Between a lid at z 4.2 and a cover at z 20.5, both 18 mm wide from y -9.5 to 20.4, a small gear motor needs its middle housing (origin on the output axis, y up, z outward). It must locate a 10 x 8 x 12 mm motor at y 15 with its front face at z 7 and a 4 mm pilot before it, guide the output's 1 mm steel pin, which starts at z 6.7 and turns at 108 rpm under up to 7 N sideways, and keep a 15.75 mm gear at y 6, z 4.4 to 5.6 apart from the later gears, the next of which starts at z 7.9, though its 3.5 mm stem passes through. Four 1.6 mm screws run the whole length at x ±6.5, y -7 and 17.9, a 4.25 x 3 mm plug on the motor's lead must get through beside the pilot, the gears are greased, and 40,000 are made a year.

One web can do the locating, guiding and separating. It is 1.2 mm thick, from z 5.8 to 7.0, and the outer walls run from it both ways: 1.0 mm thick round the large gear, and on the deep side 1.3 mm at the web, thinning to 1.0 mm at the cover.

The web has a 4.02 mm hole for the motor's pilot, a 4.2 mm hole for the stem and a 4.6 x 3.5 mm window for the plug. A cradle 2.2 mm high holds the motor's flats, so it can't turn. A boss lengthens the pin's blind bearing, which holds 1.1 mm of the pin: 7 N / (1 x 1.1 mm) = 6.4 MPa, at a surface speed of only 6 mm/s.

Injection-moulded polycarbonate keeps these positions true, but the grease must be one that doesn't crack it. The mould parts at the web, and the deep walls draft 0.6 degrees. Tubes in the corners guide the screws, with bores that widen toward the lid.

The part in FreeCAD (millimetres):

```python
"""Motor frame. The middle of the case: a web parts the first stage from the rest, and carries the motor's pilot and cradle and the main pin's bearing."""

import math
import FreeCAD as App
import Part
from FreeCAD import Vector

PLATE = 3
DRAFT = 0.6
SLOPE = math.tan(math.radians(DRAFT))
CASE_W = 18
CASE_BOTTOM = -9.5
CASE_TOP = 20.4
CASE_WALL = 1.3
CASE_R = 2.5
LID_Z, COVER_Z = 4.2, 20.5
WEB_Z, WEB_T, FIRST_ROOM_WALL, CRADLE_H = 5.8, 1.2, 1, 2.2
CASE_RIB_Y, CASE_RIB_W, CASE_RIB_H = 1, 1.2, 0.7
LIP_PLAY = 0.02
FIT = 0.05
CASE_CLEAR = 1.7
TUBE_D = 4.1
PLUG_WAY_X, PLUG_WAY_Y, PLUG_WAY_H = -3.1, 13.9, 3.5  # a window in the web passes the lead's plug
CRADLE_Y, CRADLE_L, PIN_BOSS, PIN_END_PLAY = 10, 9.5, 3.2, 0.2
CAN_D = 10
CAN_H = 8
CAN_PILOT = 4
CAN_Z = WEB_Z + WEB_T
FIRST_MESH = (0.3, 9, 51)  # module, pinion, wheel
LAST_MESH = (0.4, 8, 22)
LAY_Y = LAST_MESH[0] * (LAST_MESH[1] + LAST_MESH[2]) / 2
CAN_Y = LAY_Y + FIRST_MESH[0] * (FIRST_MESH[1] + FIRST_MESH[2]) / 2
PIN_BEARING = 1.04
MAIN_PIN_Z = 6.7
SECOND_Z = 8  # where the second gear starts
THRUST_HUB = 0.1
PINION_WAY = 4.2
SIDES = (1, -1)

SCREW_X = CASE_W / 2 - CASE_R
CASE_SCREWS = [(s * SCREW_X, y) for y in (CASE_TOP - CASE_R, CASE_BOTTOM + CASE_R) for s in SIDES]


def four_corners(corner, z):
    """A closed wire with the same corner about each screw. The corner's middle three points make an arc."""
    corners = []
    for turn, i in enumerate((0, 1, 3, 2)):  # counterclockwise
        x, y = CASE_SCREWS[i]
        place = App.Placement(Vector(x, y, z), App.Rotation(Vector(0, 0, 1), 90 * turn))
        corners.append([place.multVec(Vector(u, v, 0)) for u, v in corner])
    edges = []
    for i, points in enumerate(corners):
        mid = len(points) // 2
        before = points[:mid]
        after = points[mid + 1:] + [corners[(i + 1) % 4][0]]
        edges += [Part.LineSegment(p, q).toShape() for p, q in zip(before, before[1:])]
        edges.append(Part.Arc(*points[mid - 1:mid + 2]).toShape())
        edges += [Part.LineSegment(p, q).toShape() for p, q in zip(after, after[1:])]
    return Part.Wire(edges)


def case_outline(z, inset=0):
    r = CASE_R - inset
    k = r * math.sqrt(0.5)
    return four_corners([(r, 0), (k, k), (0, r)], z)


def case_room(z, wall, grow=0):
    """The inside of the case, less the four screw tubes in its corners."""
    reach = CASE_R - wall + grow
    r = TUBE_D / 2 - grow
    k = r * math.sqrt(0.5)
    return four_corners([(reach, -r), (0, -r), (-k, -k), (-r, 0), (-r, reach)], z)


def rib_outline(side, z, inset=0):
    x = side * (CASE_W / 2 - CASE_WALL)
    dx, dy = CASE_RIB_H - inset, CASE_RIB_W / 2 - inset
    return Part.makePolygon([
        Vector(x - dx, CASE_RIB_Y - dy, z),
        Vector(x + dx, CASE_RIB_Y - dy, z),
        Vector(x + dx, CASE_RIB_Y + dy, z),
        Vector(x - dx, CASE_RIB_Y + dy, z),
        Vector(x - dx, CASE_RIB_Y - dy, z),
    ])


def can(play=0):
    r, h = CAN_D / 2 + play, CAN_H + 2 * play
    body = Part.makeCylinder(r, CRADLE_H, Vector(0, CAN_Y, CAN_Z))
    return body.common(Part.makeBox(2 * CAN_D, h, CRADLE_H, Vector(-CAN_D, CAN_Y - h / 2, CAN_Z)))


def screw_ways():
    """The bores of the frame's four tubes, widest at the lid."""
    length = COVER_Z - LID_Z
    return [Part.makeCone(CASE_CLEAR / 2 + length * SLOPE, CASE_CLEAR / 2, length, Vector(x, y, LID_Z))
            for x, y in CASE_SCREWS]


deep, boss_top = COVER_Z - CAN_Z, SECOND_Z - THRUST_HUB - 2 * FIT
draw = deep * SLOPE

room = Part.makeLoft([case_room(CAN_Z, CASE_WALL), case_room(COVER_Z, CASE_WALL, draw)], True, True)
for s in SIDES:  # a rib along each wide wall
    room = room.cut(Part.makeLoft([rib_outline(s, CAN_Z), rib_outline(s, COVER_Z, draw)], True, True))

part = Part.Face(case_outline(LID_Z)).extrude(Vector(0, 0, CAN_Z - LID_Z))
part = part.fuse(Part.makeLoft([case_outline(CAN_Z), case_outline(COVER_Z, draw)], True, True))
part = part.cut(room)
part = part.cut(Part.Face(case_room(LID_Z, FIRST_ROOM_WALL)).extrude(Vector(0, 0, WEB_Z - LID_Z)))

cradle_w = CASE_W - CASE_WALL
plug_y = PLUG_WAY_Y - PLUG_WAY_H / 2
cradle = Part.makeBox(cradle_w, CRADLE_L, CRADLE_H, Vector(-cradle_w / 2, CRADLE_Y, CAN_Z))
cradle = cradle.cut(can(FIT))
cradle = cradle.cut(Part.makeBox(CASE_W, PLUG_WAY_H, CRADLE_H, Vector(PLUG_WAY_X - CASE_W, plug_y, CAN_Z)))
boss = Part.makeCylinder(PIN_BOSS / 2, boss_top - CAN_Z, Vector(0, 0, CAN_Z))
part = part.fuse(cradle).fuse(boss).removeSplitter()

plug_w = CASE_W / 2 - CASE_WALL + PLUG_WAY_X
cuts = [
    Part.makeCylinder(PIN_BEARING / 2, PLATE, Vector(0, 0, MAIN_PIN_Z - PIN_END_PLAY)),
    Part.makeCylinder(PINION_WAY / 2, WEB_T, Vector(0, LAY_Y, WEB_Z)),
    Part.makeCylinder((CAN_PILOT + LIP_PLAY) / 2, WEB_T, Vector(0, CAN_Y, WEB_Z)),
    Part.makeBox(plug_w, PLUG_WAY_H, WEB_T, Vector(PLUG_WAY_X - plug_w, plug_y, WEB_Z)),
]
for tool in cuts + screw_ways():
    part = part.cut(tool)

result = part.removeSplitter()
Part.show(result)
```
